We need 200,000 rollers a year for the front caster of an indoor cleaning robot. Each runs on a fixed 3 mm stainless pin 12 mm above the floor, between two ribs 22.8 mm apart and under a roof 13 mm above the pin's axis. It carries about 6 N at 0.3 m/s (50 N at rest, when someone leans on the robot), pivots constantly as the robot turns, and gets no oil, only dust and mop water.

Running dry on stainless steel in dust and water calls for acetal, which needs no oil and does not rust. The roller is 24 mm in diameter, as the pin's height sets, and 22 mm wide, with 0.4 mm free at each end.

Its surface is a barrel that falls to 19.6 mm at the ends. When the caster pivots, it turns on a short patch in the middle instead of scrubbing along its whole width. The same curve lets the mould part at the crown without further draft.

A solid roller would sink and cool slowly, so it is cored from both ends down to a 2 mm web in the middle. The web stands under the crown and takes a lean directly, with 50 / (2 × 6.75) = 3.7 MPa where it meets the hub. The bore is 3.22 mm at the web and widens slightly outward, which lets the two core pins draw. At 0.3 m/s it turns at only about 240 rpm, so the plain bore is enough.

CAD program (CadQuery, mm):

```python
"""Caster roller, standing on end: the pin's axis is z, and the roller's middle is on z = 0."""

import math
import cadquery as cq

DRAFT, SLIGHT = 1, 0.55
CASTER_D = 24
CASTER_W = 22
CASTER_PIN_D = 3


def make_caster_roller():
    r, half = CASTER_D / 2, CASTER_W / 2

    # cored from both ends
    floor = 1
    lean = (half - floor) * math.tan(math.radians(DRAFT))
    rim = (CASTER_D - 7.4) / 2
    hub = (CASTER_PIN_D + 3.4) / 2
    bore = (CASTER_PIN_D + 0.22) / 2
    mouth = bore + half * math.tan(math.radians(SLIGHT))

    return (
        cq.Workplane("XZ")
        .moveTo(r - 2.2, -half)
        .threePointArc((r, 0), (r - 2.2, half))
        .lineTo(rim, half)
        .lineTo(rim - lean, floor)
        .lineTo(hub + lean, floor)
        .lineTo(hub, half)
        .lineTo(mouth, half)
        .lineTo(bore, 0)
        .lineTo(mouth, -half)
        .lineTo(hub, -half)
        .lineTo(hub + lean, -floor)
        .lineTo(rim - lean, -floor)
        .lineTo(rim, -half)
        .close()
        .revolve(360, (0, 0), (0, 1))
    )


result = make_caster_roller()
```
